End stop for a robot's swinging arm, should its controller fail.

- It stands on a flat cast face and fits over a steel post, 16 mm in diameter, which stands 28 mm out of that face.
- A hole in the face, 5.2 mm wide and 7 deep, lies 15 mm from the post's axis on the side that the arm comes from. It is there to stop the part turning.
- The arm strikes square to the post, from 11 mm above the face upward.
- It brings 22 J at full speed, and the force must stay near 9 kN.
- The part must not come off its post or need setting.
- Six per robot, 900 a year.

To take 22 J at about 9 kN, the part must give several millimetres and recover, which suits polyurethane of 90 Shore A. At 900 a year a simple mould pays, parted at the foot.

The body is an oval, 32 × 20 mm and 32 high, so it covers the whole post. The post's hole is 16.1 mm wide and 28.5 deep, which leaves room for adhesive and a closed top. In front of the post 14 mm of material remains; I expect it to give about 9 mm, to be tested.

A 4 mm core, 26 mm deep, runs down the nose and splits that thick section into walls of about 5 mm, which limits sink marks. Under the foot a 5 mm peg, 6 long, drops into the face's hole and keeps the nose toward the arm. The sides have 0.6° of draft.

CAD program (CadQuery, mm):

```python
"""Buffer. z = 0 is its foot; the origin is the centre of its nose, and its post stands toward +x."""

import cadquery as cq

BOND = 0.2  # half of it is added to the diameter of the post's hole, for adhesive
DRAFT = 1.5
BUFFER_DRAFT = 0.6
BUFFER_D, BUFFER_H = 20, 32
BUFFER_REACH = 12  # its post stands so far behind the nose's centre, which leaves the nose 14 thick
BUFFER_CORE, BUFFER_CORE_AT, BUFFER_CORE_DEPTH, PEG_D, PEG_H = 4, -3, 26, 5, 6  # a core in the nose, and under it the peg that clocks the buffer
POST_D = 16
POST_LENGTH = 60
POST_SEAT = 32

post_hole = (
    cq.Workplane("XY")
    .center(BUFFER_REACH, 0)
    .circle((POST_D + BOND / 2) / 2)
    .extrude(POST_LENGTH - POST_SEAT + 0.5)
)
core = (
    cq.Workplane("XY", origin=(0, 0, BUFFER_H))
    .center(BUFFER_CORE_AT, 0)
    .circle(BUFFER_CORE / 2)
    .extrude(-BUFFER_CORE_DEPTH, taper=BUFFER_DRAFT)
)
peg = (
    cq.Workplane("XY")
    .center(BUFFER_CORE_AT, 0)
    .circle(PEG_D / 2)
    .extrude(-PEG_H, taper=DRAFT)
)

result = (
    cq.Workplane("XY")
    .center(BUFFER_REACH / 2, 0)
    .slot2D(BUFFER_REACH + BUFFER_D, BUFFER_D)
    .extrude(BUFFER_H, taper=BUFFER_DRAFT)
    .faces(">Z")
    .edges()
    .fillet(1.5)
    .cut(post_hole)
    .cut(core)
    .union(peg)
)
```
